The outer ring of a motor's rear bearing must stay hard against its shoulder when the shaft is pulled with 90 N, because a brake gap of 0.3 mm depends on it. The bearing is 35 mm across, its outer ring shows a flat land from 29 to 34 mm, and it stands 0.2 mm out of the housing's face; three holes of 3.4 mm on a 50 mm circle bring M3 screws from the far side, which reach 4 mm past that face. A brake covers the place with a recess 57 mm across and 4.8 mm deep, a 20 mm shaft turns in the middle, and we build 4,000 motors a year.

The screws can only be turned from the far side, so the threads have to be in this part. It is a flat ring of S355, laser-cut, drilled and tapped. At 3.04 mm it gives six turns of M3 thread, ample for 30 N a screw from the pull. The screws come through by 0.8 mm and stay clear of the recess's floor.

The 30 mm bore leaves a 2 mm wide band bearing on the outer ring and clears the turning inner ring and shaft. The outside is 56 mm, which leaves 0.5 mm all round in the brake's recess.

Because the bearing stands 0.2 mm proud, the ring presses on it and not on the housing, provided that the screws are tightened to only 0.3 N m, with threadlocker. They pull 8 mm outside the bearing's land and so tip the ring: at 0.3 N m each pulls with about 500 N, and the ring's rim dips by 0.07 mm. The usual 1.3 N m for an M3 screw of class 8.8 would dip it by about 0.3 mm, onto the housing, and overstress the ring. At 0.3 N m the screws' whole pull, 1,500 N, clamps the bearing, against 90 N from the shaft. The part is tumbled to take off burrs and zinc plated.

CAD program (build123d, mm):

```python
"""Bearing retainer."""

import math
from build123d import *

RETAINER_OD, RETAINER_ID, RETAINER_T, RETAINER_CIRCLE = 56, 30, 3.04, 50
CLAMP_TAP = (3, 2.5, 8.4, 9.3)


def polar(radius, angle):
    return radius * math.cos(math.radians(angle)), radius * math.sin(math.radians(angle))


def ring_of(circle, count, first=0):
    return [polar(circle / 2, first + k * 360 / count) for k in range(count)]


RETAINER_PLACES = ring_of(RETAINER_CIRCLE, 3)


def on_face(z, places, facing=1):
    """Places on an end face that looks along +z or -z."""
    return [Location((x, y, z), (0 if facing > 0 else 180, 0, 0)) for x, y in places]


def plain_ring(bore, outside, width):
    with BuildPart() as ring:
        with BuildSketch():
            Circle(outside / 2)
            Circle(bore / 2, mode=Mode.SUBTRACT)
        extrude(amount=width)
    return ring.part


with BuildPart() as retainer:
    add(plain_ring(RETAINER_ID, RETAINER_OD, RETAINER_T))
    with Locations(*on_face(RETAINER_T, RETAINER_PLACES)):
        Hole(CLAMP_TAP[0] / 2)

result = retainer.part
```
